- Stops a rail carriage that runs into the end of its travel at full speed.
- Sits on the flat top of a steel rail head, 60 mm wide and 30 mm thick, which may be drilled and tapped.
- Datum: the top of the head. The carriage's rubber buffer, 40 mm in diameter, arrives along the rail with its centre 85 mm up.
- Load: 6 kN at the buffer's centre, in one direction only.
- It must come off again, because the carriage is rolled on and off over this end.
- Blast grit everywhere.
- 40 a year, two per machine.

A 6 kN push at 85 mm tips the stop with 510 N m, so it needs a long foot behind the face that is hit. I make it an L with legs of 120 mm, as wide as the rail head.

The post is 35 mm thick. Just above the 25 mm foot it bends at 6000 × 60 / 12 250 = 29 MPa, and a 10 mm radius eases the corner. At 120 mm high it backs the whole buffer, which ends at 105.

Two M12 bolts go down into the head, 62 and 100 mm behind the face. Tipping about the heel pulls the front one with about 7.9 kN, well within an M12. Its head clears the corner radius, so a spanner fits.

At 60 mm thick this is a job for flame cutting from S355 plate. A cut that deep can run a millimetre out of square, and the stop would rock on the head, so the foot's underside is cut with 3 mm to spare and milled flat. The two 13.5 mm holes are drilled, and spot-faced for the bolt heads. Nothing else needs accuracy.

The model, in build123d:

```python
"""End stop. Takes the 6 kN of a carriage that runs into it at full speed.

Drawn lying on its side: x runs along the rail from the face that is hit, y up from the top of the head, z across the head from one flank."""

from build123d import *

CLEAR = {3: 3.4, 4: 4.5, 5: 5.5, 6: 6.6, 8: 9, 10: 11, 12: 13.5, 16: 18}
HEAD_W = 60
STOP_LEG, STOP_POST, STOP_FOOT, STOP_HOLES = 120, 35, 25, (62, 100)
FRONT = Rot(90, 0, 0)
ON_TOP = (Align.CENTER, Align.CENTER, Align.MAX)


def drilled(d, depth, face, points=((0, 0),)):
    """Holes from a face, against its z."""
    with Locations(*[face * Pos(*point) for point in points]):
        Cylinder(d / 2, depth, align=ON_TOP, mode=Mode.SUBTRACT)


with BuildPart() as stop:
    with BuildSketch() as outline:
        Polygon((0, 0), (STOP_LEG, 0), (STOP_LEG, STOP_FOOT), (STOP_POST, STOP_FOOT), (STOP_POST, STOP_LEG), (0, STOP_LEG), align=None)
        fillet(outline.vertices().sort_by_distance((STOP_POST, STOP_FOOT))[0], 10)
    extrude(amount=HEAD_W)
    drilled(CLEAR[12], STOP_FOOT, Pos(0, 0, HEAD_W / 2) * FRONT, [(x, 0) for x in STOP_HOLES])

result = stop.part
```
